Design the left half of the skin round a robot's riser, a place where boxes and trolleys hit. With x to the left, y along the robot and heights from the floor, an inner frame offers flat faces at y ±184.5, from x 128 to 152, with M4 threads at x 138, heights 330 and 372. The skin stands above a plastic cover whose top is at 307, flat out to x 215, with screw heads at x 176, y ±110. The next step begins at height 392. Front and rear are later covered by panels reaching to x 170; these hang on M4 standoffs fixed in this skin at x 162, heights 318 and 382. It should come off sideways for service. 200 a year, indoors.

It is one strip of 1.5 mm DC01 with four 45° bends, powder coated. Steel dents where plastic would crack, and a bent strip needs no tool at 200 a year.

As drawn, the side is too weak for trolleys. It is a flat 318 mm long and 82.5 mm high, held only at its ends, and with a yield point of 200 MPa about 140 N in its middle, a firm push by hand, bends it for good. Before it is made it needs a 15 mm flange turned inward along its top and its bottom, 300 mm long, as the right half has; that raises the load to over 400 N, and a harder hit still leaves a dent.

The sheet runs along the side at x 203, outside the cover's screws, and returns along both ends to x 128, flat on the frame's faces. Since it is open toward the middle, it slides off sideways once four screws are out. Its corners are cut by 27 mm.

It stands from 309 to 391.5 mm, which leaves 2 mm above the plastic cover and half a millimetre under the next step, so nothing rubs. The frame's screws pass 5.5 mm holes, wide enough to align the skin before tightening, and the end panels hide them later. Four 7.1 mm holes take pressed-in standoffs for those panels, so the fitter has no loose nuts behind the sheet.

The model, in CadQuery:

```python
"""Left lower housing."""

import cadquery as cq

CLEAR = {3: 3.4, 4: 4.5, 5: 5.5, 6: 6.6, 8: 9.0}
SKIN_T = 1.5
LOWER_HALF, LOWER_END, LOWER_CORNER, LOWER_RETURN, LOWER_Z = 203, 186, 27, 128, (309, 391.5)
LOWER_SCREW_X, LOWER_SCREW_Z = 138, (330, 372)  # behind the dark panels
PANEL_SCREW_X, PANEL_SCREW_Z = 162, (318, 382)
STANDOFF_D = 7.1


def make_lower_housing():
    """One half of the lower step."""
    x, y, c = LOWER_HALF, LOWER_END, LOWER_CORNER
    outline = [(LOWER_RETURN, -y), (x - c, -y), (x, c - y), (x, y - c), (x - c, y), (LOWER_RETURN, y)]
    half = (
        cq.Workplane("XY", origin=(0, 0, LOWER_Z[0]))
        .polyline(outline)
        .close()
        .extrude(LOWER_Z[1] - LOWER_Z[0])
        .edges("|Z and (not <X)")
        .fillet(3 * SKIN_T)
        .faces("<X or <Z or >Z")
        .shell(-SKIN_T)
    )
    holes = (
        cq.Workplane("XZ")
        .pushPoints([(LOWER_SCREW_X, z) for z in LOWER_SCREW_Z])
        .circle(CLEAR[5] / 2)
        .pushPoints([(PANEL_SCREW_X, z) for z in PANEL_SCREW_Z])
        .circle(STANDOFF_D / 2)
        .extrude(y, both=True)
    )
    return half.cut(holes)


result = make_lower_housing()
```
